On top of a toy robot's head a child touches this pad, and a 15 mm copper foil stuck beneath it at x 0, y -3.75 must sense the finger (x from the middle, y back, z up from the floor). The head's window is about 41.2 mm wide and runs from y -24.15 to 16.65 with 11 mm corners, opening upwards from z 141.8; its two halves, closing along y, leave slots at x ±23, from y -15.4 to 7.4 and z 141.7 to 143.9. Just behind, an antenna's foot, 1.2 mm thick, lies at z 139.8 with its front edge at y 16.4 and x -15.5 to -8.5, and must be kept from sliding forward. The pad may be pulled with 90 N and lands on the floor in 850 mm drops; 100,000 a year.

The head closes round the pad, so it needs no screws. A tab on each side, 22 mm long and 2 mm thick, lies in the head's slots. A central 90 N pull puts 45 N on each: 45 x 3.2 mm over a section of 22 x 2 gives about 10 MPa, which ABS carries easily. It is injection moulded, open below.

The top is a dome of 100 mm radius that reaches z 150.8, 1.6 mm thick, on side walls of about 1.4 mm. Foil won't lie smoothly on a curved ceiling, so the middle of the ceiling is flat at z 148.9. The flat is about 15.4 mm across, just enough for the foil. That leaves 1.9 mm of plastic between finger and copper, thin enough for a touch input, though still to be tested.

At the rear edge a small finger hangs down to z 139.8, its back face at y 16.15. It stands 0.25 mm before the antenna's foot and shuts it in.

The part in CadQuery (millimetres):

```python
"""Crown pad."""

import cadquery as cq

DRAFT = 0.75
SEAM_TOP_Y = -7
TAB_OUT = 3.2
PAD_HALF, PAD_Y, PAD_R, PAD_TOP, PAD_SPHERE, PAD_BASE, PAD_CEILING = 20.5, (-24, 16.5), 11, 150.8, 100, 141.8, 148.7
PAD_TAB_Y = (-15, 7)
PAD_TAB_T = 2
ANTENNA = (-12, 19.4)
ANTENNA_ROOT = 139.8


def pad_outline():
    side = [(PAD_HALF - 0.6, PAD_Y[0], 0), (PAD_HALF, SEAM_TOP_Y, 0), (PAD_HALF - 0.8, PAD_Y[1], 0)]
    wire = cq.Wire.makePolygon(side + [(-x, y, z) for x, y, z in reversed(side)], close=True)
    for where, radius in ((">X or <X", 60), (">Y or <Y", PAD_R)):
        wire = wire.fillet2D(radius, cq.Workplane(obj=wire).vertices(where).vals())
    return wire


def dome(under):
    middle = sum(PAD_Y) / 2
    return cq.Workplane("XZ", origin=(0, middle, PAD_TOP - PAD_SPHERE)).sphere(PAD_SPHERE - under)


def make_crown_pad():
    room = (
        cq.Workplane(obj=pad_outline())
        .toPending()
        .offset2D(-1.4)
        .extrude(PAD_CEILING + 0.2 - (PAD_BASE - 1), combine=False, taper=DRAFT)
        .translate((0, 0, PAD_BASE - 1))
        .intersect(dome(1.6))
    )
    body = (
        cq.Workplane(obj=pad_outline())
        .toPending()
        .extrude(152 - PAD_BASE, combine=False, taper=DRAFT)
        .translate((0, 0, PAD_BASE))
        .intersect(dome(0))
    )
    tabs = (
        cq.Workplane("XY", origin=(0, sum(PAD_TAB_Y) / 2, PAD_BASE))
        .rect(2 * (PAD_HALF + TAB_OUT), PAD_TAB_Y[1] - PAD_TAB_Y[0])
        .extrude(PAD_TAB_T)
        .edges("|Z")
        .fillet(1)
    )
    # keeps the antenna's foot from sliding forward
    stop = (
        cq.Workplane("XY", origin=(ANTENNA[0] + 2, PAD_Y[1] - 0.85, ANTENNA_ROOT))
        .rect(2, 1)
        .extrude(PAD_BASE + 0.5 - ANTENNA_ROOT)
    )
    return body.union(tabs).cut(room).union(stop)


result = make_crown_pad()
```
